A satellite antenna has to stand clear above the canopy of a spraying drone, and this part holds it up. Take the bottom of the foot's socket as zero. The socket is 8.1 mm in bore and 20 mm deep. The antenna is a 60 g disc, 86 mm across, whose underside must lie at 168 mm; the socket under it is 8.1 mm in bore and reaches 14 mm down. Both joints are bonded. The antenna's 4 mm cable must run down inside, out of the weather.

A hard landing shakes the disc at up to 9 g. In hover the propellers turn at 3,100 rpm with a full tank and about 2,300 rpm with an empty one, and at full thrust at 3,900 rpm; their vibration reaches the foot. Rain and crop chemicals are normal. One per drone, 150 a year.

A straight tube does all of this, so it is sawn from stock and needs no other cut. I use 7075, 8 mm outside, which leaves 0.05 mm all round for adhesive in both sockets. It is 168 mm long, and is anodised once sawn, since bare 7075 pits in rain and crop chemicals.

The 1 mm wall leaves a 6 mm bore for the 4 mm cable. At 9 g the disc pushes with 0.06 x 9.81 x 9 = 5.3 N, about 153 mm above the foot's rim. That is 0.8 N m on 34 mm³, or 24 MPa, so strength is no concern.

Stiffness is the weak side. The free length gives roughly 8 N/mm at the disc, so mast and antenna should ring somewhere near 55 to 60 Hz on a rigid foot, and lower on the canopy. The propellers hover at 52 Hz with a full tank and at 38 Hz with an empty one, and reach 65 Hz at full thrust, so they pass through this resonance in flight. This has to be checked on a shaker, from 38 to 65 Hz, with the real foot and canopy under it.

The part in FreeCAD (millimetres):

```python
"""Mast."""

import FreeCAD as App
import Part
from FreeCAD import Vector

ARM_Z = 692  # arm axis over the floor
FORK_H = 82
PLATE_T = 3
FLOOR_Z = ARM_Z - FORK_H / 2
BELLY_Z = FLOOR_Z - PLATE_T
MAST_SEAT = 130
MAST_D, MAST_WALL, MAST_FOOT, MAST_TOP = 8, 1, (50, 4, 14, 24), 950
MAST_Z = BELLY_Z + MAST_SEAT + MAST_FOOT[1]
d = MAST_D
wall = MAST_WALL
length = MAST_TOP - MAST_Z

tube = Part.makeCylinder(d / 2, length)
tube = tube.cut(Part.makeCylinder(d / 2 - wall, length + 2, Vector(0, 0, -1)))

result = tube
Part.show(result)
```
